Please design a stiffener for the wall panels of our air shower. The panels are 1.21 mm stainless 304 sheet, 717 mm wide, and must not bulge or drum. Each takes two stiffeners across its back, and one design has to serve all four panels: 2,400 a year.

The harder case is the nozzle panel. Air at 415 Pa pushes it toward the chamber, it is held by screws 688 mm apart across its width, and the stiffeners sit 380 mm apart.

Room, measured from the stiffener's centre on the panel's back:
- The panel covers a frame opening 660 mm wide and the stiffener reaches into it, so stay within ±330 mm along the stiffener.
- Rails and a buzzer leave ±15 mm up and down.
- Filter clamps begin 55 mm behind the panel.

The panel's front is a visible cleanroom surface and may not be pierced. Some stiffeners stand in filtered air. Panels are passivated after the stiffeners are on.

An angle is the simplest section that gives depth behind the sheet and a flat foot to join it by. It takes one bend in laser-cut 1.21 mm stainless 304. The foot is spot welded, so no screw comes through the visible face, and the same steel can be passivated with the panel.

The foot is 20 mm wide and fits the ±15 mm band. The length of 640 mm leaves 10 mm at each end inside the 660 mm opening.

The web is 25 mm deep. On the nozzle panel a rib carries 415 Pa × 0.38 m = 158 N/m. Over 0.688 m between screws that gives 158 × 0.688² / 8 = 9.4 N m. The web alone has 1.21 × 25² / 6 = 126 mm³, so the stress is at most about 75 MPa against a yield of 205. Some 30 mm stays free to the filter clamps.

CAD program (CadQuery, mm):

```python
"""Panel rib."""

import cadquery as cq

SKIN = 1.21
PANEL_RIB = (20, 25, 640)


def make_panel_rib():
    foot, web, length = PANEL_RIB
    bend = 2 * SKIN  # outside radius; the inside radius is SKIN
    return (
        cq.Workplane("YZ")
        .moveTo(foot / 2, -web)
        .lineTo(foot / 2, -bend)
        .tangentArcPoint((foot / 2 - bend, 0), relative=False)
        .lineTo(-foot / 2, 0)
        .lineTo(-foot / 2, -SKIN)
        .lineTo(foot / 2 - bend, -SKIN)
        .tangentArcPoint((foot / 2 - SKIN, -bend), relative=False)
        .lineTo(foot / 2 - SKIN, -web)
        .close()
        .extrude(length / 2, both=True)
    )


result = make_panel_rib()
```
